Joins a toy-size gearmotor to a track wheel and carries the wheel out to a support rail. Distances run outward from the shaft's end, in mm.
- Shaft: 5.4 across, 3.7 over two flats, flats 8 long.
- Hull wall from -9 to -5, with a 13.5 hole; cover sheet from -5 to -2, hole 9.5. The hub must not pull out through it.
- Wheel: one disc from -0.5 to 3.5, bore 9.5; then four from 3.5 to 15.5 with a hexagonal bore, 7 over flats, to be driven. They may grow 0.6 thicker in all.
- Loose spacer, bore 5.3, from 15.5 to 19.5.
- Rail from 20 to 23, hole 4.5, in which the hub turns. A 2.3 x 10 self-tapping screw in the hub's end keeps the rail on.
- Loads: 0.08 N m; 29 N across the axis at 9.5; 33 N outward pull.
- It runs dry against wood. 4,000 a year.

It runs dry on wood and has a flatted socket, a hexagon and a journal in one 31 mm length. At 4,000 a year that suits moulded acetal better than turning and milling.

A 12 mm flange, 2.3 thick, sits behind the cover sheet with 0.5 mm of play. The 9 mm neck stops at 3.0, so with the 0.5 mm before the rail the driven discs have 1 mm to thicken. The hexagon is 6.8 mm over its flats. A 5 mm boss carries the spacer, and a 4.2 mm journal runs through the rail to 23.3, so the screw's head never clamps it. At the boss's root 18 N x 6.8 mm on 12 mm³ gives 10 MPa.

The mould parts along the axis through two corners of the hexagon, which then needs no draft. Two slides form the bores, with 0.6 degrees. A 3.2 mm core keeps the hexagon's walls near 1.8 mm. The screw bites only behind the journal, where its 1.75 mm pilot lies; through the journal the hole is 2.4, so the thread does not swell it.

CAD program (CadQuery, mm):

```python
"""Drive hub. The motor's flats drive it, and its hexagon the wheel. It runs on the motor's shaft and in the rail, one on each side of the wheel,
and its flange is caught between the shaft's end and the skin."""

from math import cos, radians, tan
import cadquery as cq

THICK = 4
THIN = 3
HULL_W = 80
WALL_X = HULL_W / 2
SKIN_X = WALL_X + THICK
SKIN_OUT = SKIN_X + THIN
RAIL_POST_L = 22
RAIL_X = SKIN_OUT + RAIL_POST_L
WHEEL_STACK = (THICK, THIN, THIN, THIN, THIN, THIN)  # nut disc, rim, two sprockets, rim, cap
WHEEL_W = sum(WHEEL_STACK)
WHEEL_X = SKIN_OUT + (RAIL_POST_L - WHEEL_W) / 2
DISC_X = [WHEEL_X + sum(WHEEL_STACK[:k]) for k in range(len(WHEEL_STACK))]
AXLE_SLEEVE_D = 5
BOX_T = 18.8
BOX_X = WALL_X - BOX_T
SHAFT_D = 5.4
SHAFT_FLATS = 3.7
SHAFT_OUT = 9
SHAFT_FLAT_L = 8
SHAFT_END = BOX_T + SHAFT_OUT
RUN = 0.1  # by which the round shape outreaches the hexagon's corners before its flats are cut
HUB_X = BOX_X + SHAFT_END
HUB_END_PLAY, HUB_HEAD_PLAY = 0.5, 0.3  # of its flange behind the skin, and of the rail under its screw's head
HUB_FLANGE_D = 12
HUB_NECK_D = 9  # passes the skin and the nut disc; its end stops the inner rim
HUB_NECK_PLAY = 0.5  # of that rim before it: room for thick or damp discs, so that the hub screw never clamps the rail
HUB_HEXAGON_AF, HUB_HEXAGON_PLAY = 7, 0.2  # drives rims and sprockets
HUB_BOSS_D = AXLE_SLEEVE_D  # carries the spacer
HUB_BEARING_D, HUB_BEARING_PLAY = 4.5, 0.3  # in the rail
HUB_SOCKET_L, HUB_SOCKET_PLAY = SHAFT_FLAT_L - 0.2, 0.1  # for the TT gearmotor's shaft, 5.4 across and 3.7 over its flats
HUB_FLANGE_TOP = SKIN_X - HUB_END_PLAY - HUB_X
HUB_NECK_TOP = DISC_X[1] - HUB_NECK_PLAY - HUB_X
HUB_HEXAGON_TOP = DISC_X[5] - 0.8 - HUB_X
HUB_BOSS_TOP = RAIL_X - 1 - HUB_X
HUB_TOP = RAIL_X + THIN + HUB_HEAD_PLAY - HUB_X
HUB_CORE_D, HUB_CORE_L = 3.2, 12
HUB_LEAD, HUB_ROOT_R, HUB_DRAFT = 0.3, 0.5, 0.6
HUB_SCREW_PILOT, HUB_SCREW_HOLE = 1.75, 2.4


def shaft_section(play=0):
    """The TT gearmotor's shaft: 5.4 across, 3.7 over its two flats."""
    return cq.Sketch().circle((SHAFT_D + play) / 2).rect(SHAFT_FLATS + play, 2 * SHAFT_D, mode="i")


slope, across = tan(radians(HUB_DRAFT)), HUB_HEXAGON_AF - HUB_HEXAGON_PLAY
flange, neck, boss, journal = HUB_FLANGE_D / 2, HUB_NECK_D / 2, HUB_BOSS_D / 2, (HUB_BEARING_D - HUB_BEARING_PLAY) / 2
corners = across / 2 / cos(radians(30)) + RUN

roots = (
    cq.selectors.NearestToPointSelector((neck, HUB_FLANGE_TOP, 0))
    + cq.selectors.NearestToPointSelector((boss, HUB_HEXAGON_TOP, 0))
    + cq.selectors.NearestToPointSelector((journal, HUB_BOSS_TOP, 0))
)
profile = (
    cq.Sketch()
    .polygon([
        (0, -HUB_SOCKET_L), (flange, -HUB_SOCKET_L), (flange, HUB_FLANGE_TOP), (neck, HUB_FLANGE_TOP),
        (neck, HUB_NECK_TOP - HUB_LEAD), (neck - HUB_LEAD, HUB_NECK_TOP), (corners, HUB_NECK_TOP),
        (corners, HUB_HEXAGON_TOP - 3 * HUB_LEAD), (corners - 3 * HUB_LEAD, HUB_HEXAGON_TOP), (boss, HUB_HEXAGON_TOP),
        (boss, HUB_BOSS_TOP - 2 * HUB_LEAD), (journal, HUB_BOSS_TOP),
        (journal, HUB_TOP - HUB_LEAD), (journal - HUB_LEAD, HUB_TOP), (0, HUB_TOP), (0, -HUB_SOCKET_L),
    ])
    .vertices(roots)
    .fillet(HUB_ROOT_R)
)
hub = cq.Workplane("XZ").placeSketch(profile).revolve(360, (0, 0, 0), (0, 1, 0))

flats = (
    cq.Workplane("XY", origin=(0, 0, HUB_NECK_TOP))
    .circle(HUB_FLANGE_D / 2)
    .polygon(6, across / cos(radians(30)))
    .extrude(HUB_HEXAGON_TOP - HUB_NECK_TOP)
)
hub = hub.cut(flats)

sections = [
    shaft_section(HUB_SOCKET_PLAY + 2 * (slope * depth + widened)).moved(cq.Location((0, 0, -depth)))
    for depth, widened in ((0, 0), (HUB_SOCKET_L - HUB_LEAD, 0), (HUB_SOCKET_L, HUB_LEAD))  # the socket, and its lead-in
]
hub = hub.cut(cq.Workplane("XY").placeSketch(*sections).loft(ruled=True))

hub = hub.cut(cq.Workplane("XY").circle(HUB_CORE_D / 2).extrude(HUB_CORE_L, taper=HUB_DRAFT))
for d, foot, top in ((HUB_SCREW_PILOT, HUB_CORE_L, HUB_BOSS_TOP), (HUB_SCREW_HOLE, HUB_BOSS_TOP, HUB_TOP)):  # the screw bites only behind the journal
    hub = hub.cut(cq.Workplane("XY", origin=(0, 0, foot)).circle(d / 2).extrude(top - foot, taper=-HUB_DRAFT))

result = hub
```
